Datum: a robot wrist's tilting axis; X to the tool, Z up; mm.

- Takes torque from a reducer's output to the tilting housing beside it: 2,500 N m at the peak.
- Reducer: output face 140 across on the axis, 4 further out than the housing's face; ten M12 on a 104 circle, the first at 18° from X, and a 10 mm dowel on the same circle at X -52. An O-ring of 79 x 3 in this face seals on the plate.
- Housing: a bare pad from a radius of 110 about the axis to X 160, within Z ±70, with M12 threads at (141, ±15), (121, ±35), (141, ±55) and a 12 mm dowel at (124, 0).
- An estimated 1,890 N m of the peak acts about the middle of those six screws.
- The reducer is greased from outside, through the middle. An 8 mm gauge pin must pass to it at radius 95, on +X.
- Exposed to dust, splashes and hands. Low weight counts. 200 a year.

A flat arm joins the two bolt patterns: round with a radius of 98 mm about the axis, then tapering to a straight end at X 160. It is 32 mm thick, sand-cast in A356 and aged to T6.

The joint face and a 140.2 mm recess, 4 mm deep, are milled in one set-up. The recess centres the plate on the reducer, and both faces seat together.

Friction carries the torque; the dowel only locates. Six screws at 60 kN and a friction of 0.15 hold 54 kN. About their own middle, at a mean radius of 36.4 mm, that is 1,970 N m against 1,890. The margin is thin, so both faces stay bare and dry, and the joint has to be tested.

Counterbores of 26 mm take hardened washers, which keep the heads from sinking into aluminium. They leave 18.5 mm under the housing's screws and 14.5 mm under the reducer's. A grease port sits on the axis.

Hands reach the outer face, and sharp mouths on its counterbores and holes could cut them. Every mouth there has its edge broken by 0.5 mm.

CAD program (CadQuery, mm):

```python
"""Side plate. Y runs along the tilting axis: the joint face lies at Y -122 and looks to +Y, and the outer face lies at Y -154."""

import math
import cadquery as cq

STOCK = 3  # left on a casting's faces for machining
LEAD_IN = 0.6
EDGE_BREAK = 0.5
REGISTER = 0.2  # play of a link's large spigot
CLOCKING_DOWEL = (10, 20)  # one beside each link's pilot
ZERO_PIN = 8  # a gauge pin passes through a reamed hole in both links when their axis stands at zero

# cycloidal reducer of the RV-100N size, ratio 41
J5_FACE = (140, 62)  # across, at
J5_CASE_CIRCLE = 190
J5_OUTPUT_RING = (10, 104)  # count, circle

J5_Y = -64
J6_X = 160
SIDE_Y, SIDE_THICK, SIDE_R, SIDE_TAIL = J5_Y - J5_FACE[1] + 4, 32, 98, 70
SIDE_CLEARANCE, SIDE_SINK = 13.5, (26, 13.5)  # the counterbores take washers
SIDE_BOLTS = [(x, s * z) for x, z in ((141, 15), (121, 35), (141, 55)) for s in (-1, 1)]
SIDE_DOWEL, SIDE_DOWEL_X = 12, 124  # it locates the side plate on the housing
SIDE_PORT = 10  # grease port M10 x 1


def polar(radius, degrees):
    return radius * math.cos(math.radians(degrees)), radius * math.sin(math.radians(degrees))


def drill(spots, d, sink=()):
    """Through holes from the outer face, with the mouth's edge chamfered."""
    depth = SIDE_THICK + 1
    points = [(0, 1), (0, -depth), (d / 2, -depth)]
    if sink:
        points += [(d / 2, -sink[1]), (sink[0] / 2, -sink[1])]
    r = points[-1][0]
    points += [(r, -EDGE_BREAK), (r + 2 * EDGE_BREAK, EDGE_BREAK), (r + 2 * EDGE_BREAK, 1)]
    tool = cq.Workplane("XZ").polyline(points).close().revolve(360, (0, 0, 0), (0, 1, 0)).val()
    return (
        cq.Workplane("XZ", origin=(0, SIDE_Y - SIDE_THICK, 0))
        .pushPoints(spots)
        .eachpoint(lambda loc: tool.moved(loc), useLocalCoordinates=True)
    )


# casting, with 2 degrees of draft
tangent = polar(SIDE_R, math.degrees(math.atan2(SIDE_TAIL, J6_X) + math.acos(SIDE_R / math.hypot(J6_X, SIDE_TAIL))))
outline = (
    cq.Sketch()
    .segment((tangent[0], -tangent[1]), (J6_X, -SIDE_TAIL))
    .segment((J6_X, SIDE_TAIL))
    .segment(tangent)
    .arc(tangent, (-SIDE_R, 0), (tangent[0], -tangent[1]))
    .assemble()
    .vertices(">X")
    .fillet(12)
)
plate = (
    cq.Workplane("XZ", origin=(0, SIDE_Y + STOCK, 0))
    .placeSketch(outline)
    .extrude(SIDE_THICK + STOCK, taper=2)
    .faces("<Y")
    .edges()
    .fillet(4)
)

# joint face
plate = plate.cut(cq.Workplane("XZ", origin=(32, SIDE_Y, 0)).rect(276, 210).extrude(-5))
plate = plate.faces(">Y").edges().chamfer(EDGE_BREAK)

# seat for the reducer's output, with a lead-in, and the recess in its floor
seat_r = (J5_FACE[0] + REGISTER) / 2
seat = (
    cq.Workplane("XY", origin=(0, SIDE_Y, 0))
    .polyline([
        (0, -7),
        (31, -7),
        (31, -4),
        (seat_r, -4),
        (seat_r, -LEAD_IN),
        (seat_r + LEAD_IN + 0.3, 0.3),
        (0, 0.3),
    ])
    .close()
    .revolve(360, (0, 0, 0), (0, 1, 0))
)
plate = plate.cut(seat)

# holes from the outer face
count, circle = J5_OUTPUT_RING
output_bolts = [polar(circle / 2, 180 / count + 360 * k / count) for k in range(count)]
plate = (
    plate.cut(drill(output_bolts, SIDE_CLEARANCE, SIDE_SINK))
    .cut(drill(SIDE_BOLTS, SIDE_CLEARANCE, SIDE_SINK))
    .cut(drill([(SIDE_DOWEL_X, 0)], SIDE_DOWEL))
    .cut(drill([(J5_CASE_CIRCLE / 2, 0)], ZERO_PIN))
    .cut(drill([(0, 0)], SIDE_PORT))
)

# clocking dowel's hole in the seat's floor
dowel_r, dowel_depth = CLOCKING_DOWEL[0] / 2, CLOCKING_DOWEL[1] / 2 + 1
dowel_hole = (
    cq.Workplane("XY", origin=(-circle / 2, SIDE_Y - 4, 0))
    .polyline([(0, 1), (0, -dowel_depth - 0.3 * CLOCKING_DOWEL[0]), (dowel_r, -dowel_depth), (dowel_r, 1)])
    .close()
    .revolve(360, (0, 0, 0), (0, 1, 0))
)
result = plate.cut(dowel_hole)
```
